A child's prosthetic thumb has a hard nylon core that would let a toy slip. Give it a soft gripping surface.

- Datum: x along the forearm from the wrist, negative toward the fingertips, with the hand shut. y and z count from the forearm's axis, y toward the thumb's side and z up. The thumb lies on y = 11.3 at its end.
- Core, oval, width x height: 13.2 x 12.6 mm at x = -37, 11.4 x 10.2 at -45, 9.4 x 7.6 at -52 and 7.8 x 5.8 at its end, x = -58.3, z = -21.5.
- Behind a slant from about x = -39 on top to -31 underneath, the thumb turns into the palm with 0.35 mm of play, so that part stays bare.
- Two soft fingertips, 9.6 mm apart between centres, reach down to z = -23 at x = -65. The thumb closes between them with about 6 N.
- A toddler bites and pulls it, up to 90 N. It must not come off.
- It gets wet and dirty. 40 a year.

Grip and bite call for rubber, and the pull calls for a hold over the whole core. A castable polyurethane rubber is therefore poured round the finished core in a two-part mould. The core serves as the mould's inner form, so the skin fits each one without a gap. Many casting grades are not fit for a child's mouth, so the skin is cast in one that its maker clears for lasting contact with skin and mouth, and it is fully cured, to the maker's schedule, before the arm is worn.

The skin thickens toward the tip: 0.9 mm at x = -37, 1.2 at -45 and 1.6 at the core's end. It is thin where the core has to be strong and thick where toys are held. Beyond the core the last 6 mm or so are solid rubber, which gives when the thumb closes on the fingertips.

The tip narrows to about 4 mm, so it enters between the two fingertips, and its edge is rounded by 0.9 mm. The skin ends on that slant, which crosses the thumb's middle at x = -35, clear of the palm. Its bond has to be proved with the 90 N pull.

CAD program (CadQuery, mm):

```python
"""Thumb skin, of a castable polyurethane rubber cleared for skin and mouth, fully cured."""

import math
import cadquery as cq

OVAL_POINTS = 16
TIP_R = 0.9
THUMB_ROWS = [(-25.9, 8.3, -6.1, 48, 13.4, 14), (-30.8, 8.6, -11.8, 43, 14.4, 15), (-37.2, 9.9, -17.2, 30, 15, 14.4), (-44.8, 10.8, -20.7, 17, 13.8, 12.6), (-52, 11.2, -21.7, 4, 12.4, 10.6), (-58.3, 11.3, -21.5, -4, 11, 9), (-62.4, 11.3, -21, -8, 8.6, 6.6), (-64.2, 11.3, -20.7, -8, 4, 2.8)]
THUMB_SKINS, THUMB_SKIN_START = [0.6, 0.7, 0.9, 1.2, 1.5, 1.6], (-35, -15.6, 35)  # the skin thickens toward the tip, and the core tapers under it without a step


def across(x, z, tilt, y=0):
    """A plane across the limb; with a positive tilt the limb falls toward the fingers."""
    a = math.radians(tilt)
    return cq.Plane(origin=(x, y, z), xDir=(0, 1, 0), normal=(math.cos(a), 0, math.sin(a)))


def ring(plane, points):
    edge = cq.Edge.makeSpline([plane.toWorldCoords(p) for p in points], periodic=True, parameters=list(range(len(points) + 1)))
    return cq.Wire.assembleEdges([edge])


def oval_loft(rows):
    """A smooth body through ovals (x, y, z, tilt, width, height)."""
    turns = [k * math.tau / OVAL_POINTS for k in range(OVAL_POINTS)]
    rings = [ring(across(x, z, tilt, y), [(width / 2 * math.sin(t), -height / 2 * math.cos(t)) for t in turns]) for x, y, z, tilt, width, height in rows]
    return cq.Workplane(obj=cq.Solid.makeLoft(rings))


def digit(rows):
    """A finger with its tip rounded."""
    return oval_loft(rows).faces("<X").edges().fillet(TIP_R)


def thumb_core():
    return oval_loft([(*place, width - 2 * skin, height - 2 * skin) for (*place, width, height), skin in zip(THUMB_ROWS, THUMB_SKINS)])


def thumb_outside():
    beyond = cq.Workplane(across(*THUMB_SKIN_START)).rect(80, 80).extrude(50)
    return digit(THUMB_ROWS).cut(beyond)


result = thumb_outside().cut(thumb_core())
```
